- Clamps two batteries side by side in a vehicle that jolts. 12 a year.
- Datum: middle of the pair, at the level of the seats its screws pull toward; x along the vehicle.
- Batteries: together 264.5 mm along x and 21.6 kg. Their tops lie 143 mm above the seats, ±4 mm with the make.
- Foam pads, 10 mm thick, go between clamp and batteries at x ±90, squeezed by about 3.5 mm.
- M5 threads at x ±162, y ±18. These seats may be welded 1 mm out of place.
- A plate behind leaves a notch 68 mm wide, ending at x 176.
- Battery terminals stand at y ±78 and must stay free.
- Worst load: 3 g upward, 636 N in all.
- It goes in through a hatch 204 mm wide.

Cases vary by 8 mm in height, so the clamp must not bottom on its seats. I make a bridge whose feet float 5 mm above them on a middling battery. The four screws draw it down until the foam is squeezed, and the float is still 1 mm on the lowest case.

At 3 g each battery pushes up with 318 N, 72 mm from the nearer screws. That is 22.9 N m. A strip of 60 × 5 mm has a modulus of 250 mm³, so it sees 92 MPa, within what 5052-H32 takes where it isn't welded.

The legs stand 266 mm apart inside, 0.75 mm clear of each end of the pair. The 60 mm width fits the notch and stays clear of the terminals. The feet end at x 173. Holes are 7 mm for M5, to allow for misplaced seats.

The strip is laser-cut; its feet are bent first, then the legs.

The part in build123d (millimetres):

```python
"""Battery strap. z = 0 is the underside of its feet, 5 mm above the level of the seats."""

import math
from build123d import *

PLATE, PLATE_R = 5, 6.5
SHEET = 3
HULL_BOTTOM = 173
FLOOR_Z = HULL_BOTTOM + PLATE
BATTERY_H = 160
MAT_T = 5
PAD_T = 10
PAD_SQUEEZE = 3.5
STRAP_W, STRAP_SPAN, STRAP_HOLE_X, STRAP_HOLE_Y, STRAP_TOE = 60, 266, 162, 18, 11
STRAP_FLOAT = 5  # under the strap's feet: its screws draw it down on any case from 156 to 164 high
RIVET_HEAD_T = 1
DECK_HOLE = 7
BEARER_H = 24
BATTERY_Z = FLOOR_Z + SHEET + MAT_T
SEAT_TOP = FLOOR_Z + BEARER_H + RIVET_HEAD_T
STRAP_Z = SEAT_TOP + STRAP_FLOAT


def nearest(shapes, point):
    return min(shapes, key=lambda shape: (shape.center() - Vector(point)).length)


def bent_section(line, t, r):
    """Section of a strip t thick whose middle follows line, bent with the inside radius r."""
    points = [Vector(p) for p in line]
    ways = [(b - a).normalized() for a, b in zip(points, points[1:])]
    corners = list(zip([ways[0], *ways], [*ways, ways[-1]]))
    mitres = [Vector(0, 0, 1).cross(a + b) * (t / 2 / (1 + a.dot(b))) for a, b in corners]
    with BuildSketch() as section:
        Polygon(*[p + m for p, m in zip(points, mitres)], *[p - m for p, m in zip(points, mitres)][::-1], align=None)
        for p, m, (a, b) in list(zip(points, mitres, corners))[1:-1]:
            turn = math.copysign(1, a.cross(b).Z)
            fillet(nearest(section.vertices(), p + m * turn), r)
            fillet(nearest(section.vertices(), p - m * turn), r + t)
    return section.sketch


def strap_line():
    top = BATTERY_Z + BATTERY_H + PAD_T - PAD_SQUEEZE - STRAP_Z + PLATE / 2
    half = [((STRAP_SPAN + PLATE) / 2, top), ((STRAP_SPAN + PLATE) / 2, PLATE / 2), (STRAP_HOLE_X + STRAP_TOE, PLATE / 2)]
    return [(-x, z) for x, z in half[::-1]] + half


with BuildPart() as strap:
    with BuildSketch(Plane.XZ):
        add(bent_section(strap_line(), PLATE, PLATE_R))
    extrude(amount=STRAP_W / 2, both=True)
    with GridLocations(2 * STRAP_HOLE_X, 2 * STRAP_HOLE_Y, 2, 2):
        Hole(DECK_HOLE / 2)

result = strap.part
```
